One pole of a rotating rectifier needs a live part that collects current from three stud diodes, cools them and passes the current to a terminal lug.

Datum: the rotor's axis; angles from the part's centreline.

- Behind it: four flat 10 mm seats with M6 threads, at radius 55 mm, at ±24.17° and ±72.5°. Their spacing may be out by 0.5 mm.
- In front: three 13 mm hexagons and, at one end station, an M6 lug. Each is clamped with 1.7 kN.
- Studs are up to 11.5 mm long; the shallowest threaded holes end 10.5 mm behind the seats, and no stud may touch bottom.
- Current 25 A, heat 24 W, in moving air at 60 °C.
- Speed up to 3,600 rpm; keep it light.
- Stay between radii 43 and 69.5 mm, and at least 3 mm from the plane through the axis that divides the poles.
- 10,000 a year.

The part has to conduct, spread heat and weigh little, so I use aluminium 5052-H32 sheet. Ten thousand a year justify a compound die that pierces and blanks in one stroke. Tin plating keeps oxide out of the clamped joints.

The shape is a half ring from radius 45 to 65 mm. Its 20 mm width leaves 3.5 mm beside the flats of a 13 mm hexagon. The ends are cut parallel, 7 mm from the dividing plane, with 0.5 mm corner radii.

At 1.5 mm thick, the section beside a hole is 13.4 x 1.5 = 20.1 mm², so 25 A gives 1.24 A/mm². The thickness also keeps the longest stud 0.5 mm off the bottom of its hole. The plate weighs about 12 g.

Four 6.6 mm holes give each M6 stud 0.3 mm of play all round, which takes up the 0.5 mm spacing error.

The model, in build123d:

```python
"""Heat sink plate."""

from build123d import *

PITCH_R = 55
STATION_SPAN = 145
STATIONS = [STATION_SPAN * (k / 3 - 1 / 2) for k in range(4)]
PLATE_W, PLATE_T = 20, 1.5
OUTER_R, INNER_R = PITCH_R + PLATE_W / 2, PITCH_R - PLATE_W / 2
SPLIT = 14  # air between the two poles
CORNER_R = 0.5
PLATE_HOLE_D = 6.6  # ISO 273 medium for M6: takes up the spacing error of the threaded seats


def on_ring(angles, z=0, radius=PITCH_R):
    return [Vector(radius, 0, z).rotate(Axis.Z, angle) for angle in angles]


with BuildPart() as plate:
    with BuildSketch() as outline:
        Circle(OUTER_R)
        Circle(INNER_R, mode=Mode.SUBTRACT)
        split(bisect_by=Plane.YZ.offset(SPLIT / 2))
        fillet(outline.vertices().group_by(Axis.X)[0], CORNER_R)
    extrude(amount=PLATE_T)
    with Locations(*on_ring(STATIONS, PLATE_T)):
        Hole(PLATE_HOLE_D / 2)

result = plate.part
```
